- A removable weather cover over the electronics on the front deck of a spraying drone.
- Datum: the drone's centre on the deck's top, nose toward -y.
- The deck offers room from y = -375 to -8, up to 182 either side. A tank with a carrying handle stands directly behind. A satellite antenna, 80 across, stands on a mast at (197, -19), its underside 127.5 up.
- It closes on a soft strip 3 thick.
- Four arms leave through the walls, their axes 23 up: through (±147, -39) at 60° and (±130, -288) at -33° from +x on the right, mirrored on the left. Each needs an arch 46 wide.
- Electronics inside reach 67 up at (0, -208) and 63 up at (0, -290).
- A status display, glass 80 x 23, must be readable from above at (0, -131). Its mounting screws are 89 apart.
- Four M4 screws hold the cover, 11 up, near (±86, -28) and (±91, -360). They sit in tapped lugs, 13 thick and 16 high, which are screwed to the deck from below and lean with the walls: outside the cover at the rear, inside it at the front.
- Sun, rain, crop chemicals; 300 a year.

A large, thin shell at 300 a year suits vacuum forming, which needs only one mould. ASA stands sunlight. The walls lean 5° so that the shell leaves the mould, and the outer edges are rounded to 5 mm so that the sheet isn't drawn too thin.

The formed wall is 1.4 mm. A raised band along the middle adds 10 mm of height and stiffens the gently curved roof. The crest is 95 mm above the deck, which leaves about 25 mm over the tallest electronics.

At the rear a notch makes room for a hand at the tank's handle. At its front end a shelf 30 mm up carries the display in an 81 by 24 mm window. The notch's walls lean 7°, because formed plastic shrinks onto them.

The rim is trimmed 2 mm above the deck and so squeezes the 3 mm strip by 1 mm. The arches are open at the bottom, so the cover lifts off over the arms, but not before two things are out of its way. The antenna overhangs the right rear corner by about 11 mm, so its mast is unscrewed and set aside first. The rear lugs lean about 1 mm over the rim, so they are unscrewed from under the deck and come off with the cover.

CAD program (build123d, mm):

```python
"""Canopy."""

import math
from build123d import *

DECK_TOP = 450
ROOT_H = 46
ARM_Z = DECK_TOP + ROOT_H / 2
CLEAR = {3: 3.4, 4: 4.5, 5: 5.5}  # clearance holes, ISO 273 medium
REAR = dict(x=493, y=560, heading=60, fold=469, root=650, end=775, plug=868, roll=0, swing=140)
FRONT = dict(x=548, y=-560, heading=-33, fold=392, root=457, end=560, plug=612, roll=20, swing=120)
ARMS = [(REAR, 1), (REAR, -1), (FRONT, 1), (FRONT, -1)]
CORNER = 3.2
ROOT_SLEEVE = 42
CANOPY_PLAN = [(60, -374), (122, -345), (128, -319), (163, -270), (181, -43), (119, -8), (52, -49)]
CANOPY_WALL = 1.4
CANOPY_DRAFT = 5
CANOPY_RIM = 2
CANOPY_EDGE = 5
CREST_Y, CREST_H, CREST_R, SPINE_H = -165, 85, 800, 10
SPINE_REAR, SPINE_FRONT, SPINE_BAND = (126, -18), (48, -365), 13
BEVELS = [(3, 71, 45), (2, 62, 30), (0, 56, 35)]  # side of the plan, height where it starts, lean
NOTCH_X, NOTCH_Y, NOTCH_DRAFT, SHELF_Y, SHELF_H, ARCH_W = 52, -105, 7, -150, 30, 46
PANEL_Y = -131
WINDOW = (81, 24)
PANEL_SCREW = 44.5
FORM_PLAY = 0.25
LUG_SIZE = (20, 13, 16)
LUG_HOLE_H = 11
CANOPY_LUGS = [(5, 0.5, -1), (0, 0.5, 1)]  # side of the plan, share along it, outside (-1) or inside


def tan(degrees):
    return math.tan(math.radians(degrees))


def cos(degrees):
    return math.cos(math.radians(degrees))


def both_sides(half):
    return [*half, *((-x, y) for x, y in reversed(half))]


def inset(points, by):
    """The corners of an anticlockwise outline whose sides have all moved in."""
    moved = []
    for before, corner, after in zip(points[-1:] + points[:-1], points, points[1:] + points[:1]):
        a, b = (Vector(corner) - Vector(before)).normalized(), (Vector(after) - Vector(corner)).normalized()
        shift = Vector(-a.Y - b.Y, a.X + b.X) * (by / (1 + a.dot(b)))
        moved.append((corner[0] + shift.X, corner[1] + shift.Y))
    return moved


def arm_place(arm, side):
    """On the rotor axis, level with the tube, x outward along the arm."""
    return Pos(side * arm["x"], arm["y"], ARM_Z) * Rot(0, 0, arm["heading"] if side > 0 else 180 - arm["heading"])


def root_place(arm, side):
    return arm_place(arm, side) * Pos(-arm["root"] - ROOT_SLEEVE, 0, 0)


def wall_place(index, share=0.5, side=1):
    """On the deck at the foot of a canopy wall, x along it, y inward."""
    a, b = (Vector(side * x, y) for x, y in CANOPY_PLAN[index:index + 2])
    along = (b - a) * side
    return Pos(a + (b - a) * share) * Rot(0, 0, math.degrees(math.atan2(along.Y, along.X)))


def lug_place(index, share, inside, side):
    depth = LUG_SIZE[1] / 2
    return Pos(0, 0, DECK_TOP) * wall_place(index, share, side) * Pos(0, CANOPY_WALL / cos(CANOPY_DRAFT) + depth + 0.1 if inside > 0 else -depth - FORM_PLAY, 0)


LUGS = [(index, share, inside, side) for index, share, inside in CANOPY_LUGS for side in (1, -1)]


def canopy_core():
    """Walls, two wings, the raised spine between them and the recess of the panel, all smaller by the radius of the edges."""
    edge, foot, top = CANOPY_EDGE, -10, CREST_H + SPINE_H + 1
    with BuildPart() as spine:
        for y in range(-400, 21, 20):
            half = SPINE_FRONT[0] + (y - SPINE_FRONT[1]) * (SPINE_REAR[0] - SPINE_FRONT[0]) / (SPINE_REAR[1] - SPINE_FRONT[1]) - edge / 3
            with BuildSketch(Plane.XZ.offset(-y)):
                wing = CREST_H - edge - CREST_R + math.sqrt(CREST_R ** 2 - (y - CREST_Y) ** 2)
                Polygon(*both_sides([(200, foot - 1), (200, wing), (half, wing), (half - SPINE_BAND, wing + SPINE_H)]), align=None)
        loft()
    with BuildPart() as recess:
        with BuildSketch(Plane.YZ):
            lean, shelf = tan(NOTCH_DRAFT), SHELF_H - edge
            Polygon((0, foot), (0, top), (SHELF_Y - edge - (top - shelf) * lean, top), (SHELF_Y - edge, shelf), (NOTCH_Y - edge - shelf * lean, shelf),
                (NOTCH_Y - edge - foot * lean, foot), align=None)
        extrude(amount=2 * NOTCH_X, both=True)
        with BuildSketch(Plane.XZ):
            Polygon(*both_sides([(NOTCH_X + edge + z * lean, z) for z in (foot, top)]), align=None)
        extrude(amount=-2 * SHELF_Y, mode=Mode.INTERSECT)
    with BuildPart() as part:
        for z in (foot, top):
            with BuildSketch(Plane.XY.offset(z)):
                Polygon(*inset(both_sides(CANOPY_PLAN), edge + z * tan(CANOPY_DRAFT)), align=None)
        loft(ruled=True)
        add(spine.part, mode=Mode.INTERSECT)
        for index, start, lean in BEVELS:
            for side in (1, -1):
                with Locations(wall_place(index, side=side) * Pos(0, start * tan(CANOPY_DRAFT), start) * Rot(-lean, 0, 0) * Pos(0, edge, 0)):
                    Box(400, 60, 120, align=(Align.CENTER, Align.MAX, Align.CENTER), mode=Mode.SUBTRACT)
        add(recess.part, mode=Mode.SUBTRACT)
    return part.part


def canopy_body(wall=0.0):
    """With a wall, the room inside."""
    with BuildPart() as part:
        add(canopy_core())
        offset(amount=CANOPY_EDGE - wall, kind=Kind.ARC)
    return part.part


def lug_axis(*lug):
    """The middle of a lug's screw hole; z points out of the canopy."""
    return lug_place(*lug) * Pos(0, LUG_HOLE_H * tan(CANOPY_DRAFT), LUG_HOLE_H) * Rot(90 - CANOPY_DRAFT, 0, 0)


with BuildPart() as part:
    add(canopy_body())
    corners = [[(0, SHELF_Y, SHELF_H)], *([(s * NOTCH_X, SHELF_Y, 2 * SHELF_H)] for s in (1, -1)),
               *([(s * (NOTCH_X + z * tan(NOTCH_DRAFT)), y, z) for y, z in ((PANEL_Y, SHELF_H), (NOTCH_Y - CANOPY_EDGE, SHELF_H - 1.5), (NOTCH_Y, 0))]
               for s in (1, -1))]
    for path in [Wire([part.edges().sort_by_distance(point)[0] for point in points])
            for points in corners]:  # the sheet bridges the inside corners of the recess
        with BuildSketch(Plane(path @ 0, z_dir=path % 0)):
            RegularPolygon(0.8, 4, rotation=2)
        sweep(path=path)
    add(canopy_body(CANOPY_WALL), mode=Mode.SUBTRACT)
    split(bisect_by=Plane.XY.offset(CANOPY_RIM))
    for arm in ARMS:  # arches over the roots
        with BuildSketch(Plane(Pos(0, 0, -DECK_TOP) * root_place(*arm) * Pos(-4, 0, 0) * Rot(0, 90, 0))):
            SlotCenterPoint((ROOT_H, 0), (0, 0), ARCH_W)
        extrude(amount=ROOT_SLEEVE - 6, mode=Mode.SUBTRACT)
    with BuildSketch(Plane.XY.offset(SHELF_H - 2 * CANOPY_WALL)):
        with Locations((0, PANEL_Y)):
            RectangleRounded(*WINDOW, CORNER + 0.5)
        with Locations((-PANEL_SCREW, PANEL_Y), (PANEL_SCREW, PANEL_Y)):
            Circle(CLEAR[3] / 2)
    extrude(amount=3 * CANOPY_WALL, mode=Mode.SUBTRACT)
    with Locations(*[Pos(0, 0, -DECK_TOP) * lug_axis(*lug) for lug in LUGS]):
        Cylinder(CLEAR[4] / 2, 2 * LUG_SIZE[1], mode=Mode.SUBTRACT)

result = part.part
```
